The cabinet of a 300 kg assembly machine needs a member that joins its front and rear legs at each side, top and bottom, 160 a year, with one part serving all four places. It fills the 1,210 mm between the faces of two 60 mm square legs, flush with their outer faces and with their ends; measured from the front leg, at the top 60 mm high cross members meet its inner face at 20, 447 and 855 mm, 30 mm square deck pads stand on its top at 75, 475, 835 and 1,180 mm, and thin cabinet sheets join it along its length. Take half the loaded machine, 1,520 N, in mid-span as the worst case, indoors in a workshop.

The rail is a 60 x 40 x 2 mm rectangular tube in S235, sawn square to 1,210 mm and welded between the legs. It needs no holes, so top and bottom, left and right are the same piece.

The tube stands upright. With 1,520 N in the middle and the ends taken as free to turn, the moment is 1,520 × 1,210 / 4 = 460 N m. That gives about 75 MPa, a third of the steel's yield, and 1.5 mm of sag. Laid flat, the same tube would sag 2.7 mm. The welded ends will reduce both figures.

The 60 mm height also matches the cross members, so they can be welded over their full depth. The 40 mm width, less two 4 mm corner radii, leaves a flat of 32 mm, just enough for the 30 mm pads.

The part in build123d (millimetres):

```python
"""Side rail, drawn on end: Z runs from the front leg's face to the rear leg's, and the 60 mm height lies along Y."""

from functools import cache
from build123d import *

UP = (0, 0, 1)
TABLE_D = 1400
OVERHANG = 35
LEG, TUBE_W, TUBE_H, TUBE_WALL, TUBE_R = 60, 40, 60, 2, 4
LEG_Y = (OVERHANG + LEG / 2, TABLE_D - OVERHANG - LEG / 2)
SIDE_RAIL_L = LEG_Y[1] - LEG_Y[0] - LEG
CUT = Mode.SUBTRACT


def span(size, middle=0):
    return middle - size / 2, middle + size / 2


def outline(corners, plane=Plane.XY):
    """A sketch through the corners; a third figure rounds that corner."""
    with BuildSketch() as sketch:
        Polygon(*[c[:2] for c in corners], align=None)
        for c in corners:
            if len(c) > 2 and c[2]:
                fillet(sketch.vertices().sort_by_distance((c[0], c[1], 0))[0], c[2])
    return plane * sketch.sketch


def rounded(x, y, radius, plane=Plane.XY):
    return outline([(x[0], y[0], radius), (x[1], y[0], radius), (x[1], y[1], radius), (x[0], y[1], radius)], plane)


def square_tube(width, height, length):
    extrude(rounded(span(width), span(height), TUBE_R), length, UP)
    extrude(rounded(span(width - 2 * TUBE_WALL), span(height - 2 * TUBE_WALL), TUBE_R - TUBE_WALL), length, UP, mode=CUT)


@cache
def make_side_rail():
    with BuildPart() as rail:
        square_tube(TUBE_W, TUBE_H, SIDE_RAIL_L)
    return rail.part


result = make_side_rail()
```
